- Task: gives a lifting boom its pivot bearing.
- Boom: a square steel tube, 40 x 40 mm with 3 mm wall and 6 mm corner radius. The pivot crosses it at mid-height.
- Pivot: a 16 mm pin between two lugs, 50 mm apart inside, with the boom midway.
- Bearings: two flanged bronze bushes, 16 mm bore, 20 mm outside and 20 mm long overall. Each flange is 24 mm across and 2 mm thick. One is pressed in from each side.
- Side play between the lugs: about 1 mm in all, because they are welded and painted.
- Load: about 3.1 kN across the pin, with 65 degrees of swing for each bag.
- Quantity: 300 a year.

Two 3 mm tube walls are too thin to hold a bush, so a sleeve passes right through the boom and is welded to both sides.

The neighbours settle its length: 50 mm between the lugs, less two 2 mm flanges and 1 mm of play, is 45 mm. It therefore stands 2.5 mm out of the boom on each side, which gives the fillet weld a step to sit on.

The outside is limited by the boom's flat, which is 40 - 12 = 28 mm. I make it 26.9 mm for a 27 mm hole. That leaves a wall of almost 3.5 mm round the 20 mm bore, and the end faces still back the whole 24 mm flange.

S355 tube is turned to size with small chamfers to lead the bushes in. Welding shrinks the bore, so it is reamed to 20 mm afterwards, in one pass for both bushes.

The model, in build123d:

```python
"""Boom boss."""

from collections import namedtuple
from build123d import *

Tube = namedtuple("Tube", "w h wall")
Pipe = namedtuple("Pipe", "d wall")
Ring = namedtuple("Ring", "bore d width")
LEAD_IN = 0.5
SIDE_PLAY = 1  # of an eye in its welded and painted fork
BAR = Tube(50, 40, 3)
BOSS_D, BOOM_BUSH, BOOM_BUSH_FLANGE = 27, Ring(16, 20, 20), (24, 2)
BOSS_L = BAR.w - 2 * BOOM_BUSH_FLANGE[1] - SIDE_PLAY


def pipe_section(pipe, plane=Plane.YZ):
    with BuildSketch(plane) as section:
        Circle(pipe.d / 2)
        Circle(pipe.d / 2 - pipe.wall, mode=Mode.SUBTRACT)
    return section.sketch


ring = Ring(BOOM_BUSH.d, BOSS_D - 0.1, BOSS_L)
edge = LEAD_IN

with BuildPart() as part:
    extrude(pipe_section(Pipe(ring.d, (ring.d - ring.bore) / 2), Plane.XY), ring.width)
    if edge:
        chamfer(part.edges().filter_by(GeomType.CIRCLE), edge)

result = part.part
```
